Two profile rails guide a router's head along a welded steel tube 3,960 mm long with a 6 mm wall. We need the seats between tube and rails, three end to end under each rail.

The rail is 23 mm wide, with M6 screws every 60 mm that reach 7 mm below its base. It runs level on the tube's upright face. The guide blocks pass 5.5 mm above the rail's base, and the rail's base may stand up to 15 mm off the tube.

The head weighs 105 kg, all of it pulling down across the rails. Cutting and acceleration can pull one rail off the wall with about 1 kN. The rail must end up straight over its whole length, although the tube bends when it is welded. That makes 600 seats a year.

Straightness decides this one. A 6 mm tube wall is too thin and too crooked to screw a rail to, so each seat is a bar of S235, sawn from thicker flat, welded on and only then milled and drilled along with the tube. The finished face no longer depends on the weld.

Each bar is 1,320 mm long, a third of the tube, and 40 mm wide. That leaves 8.5 mm on either side of the 23 mm rail. Milled thickness is 10 mm, which takes the 7 mm of screw with thread to spare. The threads run right through the bar, so their 5 mm core holes go on 3 mm into the tube's 6 mm wall, to give the tap its run-out.

Along the lower edge a shoulder stands 2 mm above the seat. The rail rests on it, so the head's weight bears on steel and not on screw friction, and the rail is pressed straight as it is fitted. The blocks still clear it by 3.5 mm. There are 22 M6 threads at 60 mm.

The model, in CadQuery:

```python
"""Y rail pad, drawn lying on its back: z = 0 is the tube's face, and the lower edge is toward -y."""

import cadquery as cq

RAIL_W = 23
RAIL_PITCH = 60
RAIL_SHOULDER = 2
Y_PAD_L = 1320
Y_PAD_W = 40
Y_PAD_T = 10

Y_SHOULDER = (-RAIL_W / 2, -Y_PAD_W / 2)
RAIL_TAP = 6  # M6, tapped through

shoulder = (
    cq.Workplane("XY", origin=(0, Y_SHOULDER[1], 0))
    .box(Y_PAD_L, Y_SHOULDER[0] - Y_SHOULDER[1], Y_PAD_T + RAIL_SHOULDER, centered=(True, False, False))
)

pad = (
    cq.Workplane("XY")
    .box(Y_PAD_L, Y_PAD_W, Y_PAD_T, centered=(True, True, False))
    .union(shoulder)
    .faces("<Z")
    .workplane(origin=(0, 0, 0))
    .rarray(RAIL_PITCH, 1, Y_PAD_L // RAIL_PITCH, 1)
    .hole(RAIL_TAP)
)

result = pad
```
